A wire grilling basket stands on three of these supports, which also hang its floor and walls from the rim; 600,000 are needed a year. Measured from the grate and the basket's mid-line, the rim is two 3 mm wires with axes 33 mm up and outer faces 25 mm out, and a lid wire lands on top of each; four 2.5 mm floor wires cross the support 9 and 18.5 mm out on both sides, and two more run along each wall at heights of 10 and 20 mm, all welded to its inside. Food 35 mm wide must fit between the wall wires and tip out easily, and in the worst case one support carries all 3 N of it over the fire.

A U of 2.5 mm S355 wire reaches the floor, both walls and the rim in one piece, made on a CNC wire bender. Strength doesn't settle the wire: 3 N in the middle of a 44 mm floor gives 3 × 44 / 4 / 1.53 mm³ = 22 MPa. Using the same wire as its neighbours keeps the stock simple.

The legs lean out by 7°, so the trough widens upwards and food tips out. At the lower wall wires there is still 39 mm between them. The bends have a 4 mm centre-line radius, which keeps the floor flat to 18.6 mm from the middle, just enough for the outer floor wires to sit on it.

The legs pass outside the rim and end 1 mm above its axis. That gives the weld a full crossing, and stays below the lid wire, whose underside is 1.5 mm above that axis. Both ends are chamfered 0.3 mm for hands and cloths.

The model, in FreeCAD:

```python
"""Rib. Z = 0 is the axis of its floor, 1.25 mm above the grate."""

from math import cos, radians, sin, tan

import FreeCAD as App
import Part
from FreeCAD import Vector

FRAME_D = 3
WIRE_D = 2.5
BEND_R = 4
DEBURR = 0.3
SET_DOWN = 0.25  # crossed wires sink a tenth of their diameter into each other in the weld
ON_FRAME = (FRAME_D + WIRE_D) / 2 - SET_DOWN  # axis to axis at a crossing
RIM_Y, RIM_Z = 23.5, 33
SPLAY = 7  # walls and ends lean out
TIP = 1  # the legs end so far above the rim's axis
RIB_Z = WIRE_D / 2
SLOPE = tan(radians(SPLAY))
RIB_Y = RIM_Y + ON_FRAME / cos(radians(SPLAY))  # a rib's leg, at the height of the rim


def u_path(half_span, depth):
    """A splayed U, half_span wide each way where it crosses the frame."""
    foot, top = half_span - depth * SLOPE, half_span + TIP * SLOPE
    # each bend runs from the floor at (flat, 0) to the leg at (bend_x, bend_y)
    flat = foot - BEND_R * tan(radians(90 - SPLAY) / 2)
    bend_x = flat + BEND_R * cos(radians(SPLAY))
    bend_y = BEND_R * (1 - sin(radians(SPLAY)))
    # halfway round the bend
    mid = radians((90 + SPLAY) / 2)
    mid_x = flat + BEND_R * cos(mid)
    mid_y = BEND_R * (1 - sin(mid))

    left_tip = Vector(0, -top, depth + TIP)
    left_leg = Vector(0, -bend_x, bend_y)
    left_mid = Vector(0, -mid_x, mid_y)
    left_floor = Vector(0, -flat, 0)
    right_floor = Vector(0, flat, 0)
    right_mid = Vector(0, mid_x, mid_y)
    right_leg = Vector(0, bend_x, bend_y)
    right_tip = Vector(0, top, depth + TIP)
    return Part.Wire([
        Part.LineSegment(left_tip, left_leg).toShape(),
        Part.Arc(left_leg, left_mid, left_floor).toShape(),
        Part.LineSegment(left_floor, right_floor).toShape(),
        Part.Arc(right_floor, right_mid, right_leg).toShape(),
        Part.LineSegment(right_leg, right_tip).toShape(),
    ])


def rib_path():
    return u_path(RIB_Y, RIM_Z - RIB_Z)


path = rib_path()
d = WIRE_D

# the wire's section stands square to the leg at its tip
start = Vector(0, -(RIB_Y + TIP * SLOPE), RIM_Z - RIB_Z + TIP)
section = Part.Wire(Part.Circle(start, Vector(0, SLOPE, -1), d / 2).toShape())

wire = path.makePipeShell([section], True, False)
end_edges = [
    edge
    for face in wire.Faces
    if isinstance(face.Surface, Part.Plane)
    for edge in face.Edges
]
wire = wire.makeChamfer(DEBURR, end_edges)

result = wire
Part.show(result)
```
